A drum pedal's footboard rocks on a steel pin through the tongue of a cast aluminium heel. This part keeps the pin from wearing the heel, and the board's fork from rubbing on the tongue's sides. Datum: the middle of the tongue, on the pin's axis.

- Tongue: side faces 17.8 mm either side of the datum at the axis, with 1.5 degrees of draft that widens the tongue downward, so that a flange 10 mm across seats at 17.9 mm; each wall is about 6 mm thick, with a reamed 7.5 mm hole.
- Pin: 4.9 mm diameter, plated.
- Fork: inner faces 20.3 mm either side of the datum.
- The tongue reaches at least 5.5 mm from the axis all round, with its edges rounded by up to 2.5 mm.
- Load: 150 N across the axis at each wall.
- Motion: up to 15 degrees, several times a second.
- Dust; oil only now and then.
- It must stay in the heel while the board is fitted.
- Two per pedal, 60,000 a year.

The part needs to slide on steel with little oil, so it is injection moulded in acetal. A body 6 mm long fills the tongue's wall. A flange 10 mm across and 2 mm thick stands between tongue and fork, and leaves about 0.4 mm of play on each side.

The body is 7.58 mm across for the 7.5 mm hole, so it presses in and stays. Its tip tapers to 6.9 mm over the last 0.6 mm to find the hole.

The bore is 5.2 mm as moulded. Pressing closes it slightly, and the 4.9 mm pin still turns freely. The pin bears over the full 8 mm, flange included: 150 / (4.9 × 8) = 3.8 MPa, which is light for acetal.

It is a plain round shape with walls of 1.2 to 2.4 mm, so the mould needs no slides.

The model, in CadQuery:

```python
"""Hinge bush.

The origin is on the pin's axis, in the flange's face toward the tongue, about 17.9 mm
from the middle of the tongue; z runs outward along the pin.
"""

import cadquery as cq

BUSH_D = 7.5
BUSH_L = 6
BUSH_FLANGE = 2
BUSH_FLANGE_D = 10
BUSH = [
    (2.6, -BUSH_L),
    (BUSH_D / 2 - 0.3, -BUSH_L),
    (BUSH_D / 2 + 0.04, 0.6 - BUSH_L),
    (BUSH_D / 2 + 0.04, 0),
    (BUSH_FLANGE_D / 2, 0),
    (BUSH_FLANGE_D / 2, BUSH_FLANGE),
    (2.6, BUSH_FLANGE),
]

result = cq.Workplane("XZ").polyline(BUSH).close().revolve(360, (0, 0, 0), (0, 1, 0))
```
